The steering drive module of a small towing vehicle hangs from this cross-member, which spans the 566 mm between the side walls and may reach 120 mm before and behind the swivel axis. From that axis (x across, y rearward) it takes the module's bearing housing, with a 110 mm pilot and six M8 screws on a 130 mm circle, a cable socket with M4 screws at (179, 65) and (261, 65), and a 6 mm setting pin at (0, 88) that holds the module straight during adjustment. The springs push up with as much as 1.9 kN, braking twists the member about its length with 280 Nm, a crane lifts the 260 kg vehicle partly by this member, and one goes into each of 40 vehicles a year.

A flat plate welded between the walls does the job, because the housing needs a level seat and little height. The upward push bends it with 1.9 kN x 566 mm / 4 = 269 Nm.

The weakest section runs through the big hole and the setting hole. Of the 200 mm width, 84 mm of steel is left there. At 12 mm thick its modulus is 2,000 mm³ and the stress 134 N/mm², before counting the bolted housing flange that bridges the hole. Braking twists each half with 140 Nm, which adds 3 x 140 Nm / (200 x 12²) mm³ = 15 N/mm² of shear. S235 carries that and welds well.

The housing's hole is cut 0.4 mm over the pilot, so it comes straight from the laser and needs no boring after welding. The small holes are drilled. Two M10 holes at (±80, -80) take lifting eyes, and 12 mm of plate gives them eight threads.

CAD program (build123d, mm):

```python
"""Bridge."""

from math import cos, radians, sin
from build123d import *

BODY_W = 580
COVER_T = 2
COVER_GAP = 1
WALL_T = 4
HALF = BODY_W / 2 - COVER_T - COVER_GAP  # outside of a side wall
INSIDE = HALF - WALL_T
BRIDGE_T = 12
BRIDGE_W = 200
EYE_BOLTS = [(-80, -80), (80, -80)]
CONNECTOR_AT = (220, 65)
CONNECTOR_HOLES = 82
SETTING_HOLE, SETTING_AT = 6, (0, 88)  # a pin through bridge and yoke sets the module straight while the potentiometer is zeroed
HOUSING_PILOT = 110
HOUSING_PCD = 130
CLEAR = {3: 3.4, 4: 4.5, 5: 5.5, 6: 6.6, 8: 9, 10: 11}


def outline(*corners):
    """A polygon. A third number rounds that corner."""
    with BuildSketch() as sketch:
        Polygon(*[c[:2] for c in corners], align=None)
        for x, y, radius in (c for c in corners if len(c) == 3):
            fillet(sketch.vertices().sort_by_distance((x, y, 0))[0], radius)
    return sketch.sketch


def symmetric(*corners):
    """A polygon from its half at +x."""
    return outline(*corners, *[(-c[0], *c[1:]) for c in reversed(corners)])


def polar(radius, angle):
    return radius * cos(radians(angle)), radius * sin(radians(angle))


def circle(diameter, count, start=0):
    return [polar(diameter / 2, start + 360 * k / count) for k in range(count)]


def holes(diameter, points, face=Location(), depth=None):
    """Holes into a face of the part that is being built."""
    with Locations(*[face * Pos(*p) for p in points]):
        Hole(diameter / 2, depth)


def flat(sketch, thickness, *drilled):
    """A plate with through holes, given as (diameter, points)."""
    with BuildPart() as plate:
        extrude(sketch, thickness)
        for diameter, points in drilled:
            holes(diameter, points)
    return plate.part


HOUSING_BOLTS = circle(HOUSING_PCD, 6)
CONNECTOR_SCREWS = [(CONNECTOR_AT[0] + hand * CONNECTOR_HOLES / 2, CONNECTOR_AT[1]) for hand in (-1, 1)]

result = flat(symmetric((INSIDE, -BRIDGE_W / 2), (INSIDE, BRIDGE_W / 2)), BRIDGE_T, (HOUSING_PILOT + 0.4, [(0, 0)]), (CLEAR[8], HOUSING_BOLTS), (4, CONNECTOR_SCREWS), (10, EYE_BOLTS), (SETTING_HOLE, [SETTING_AT]))
```
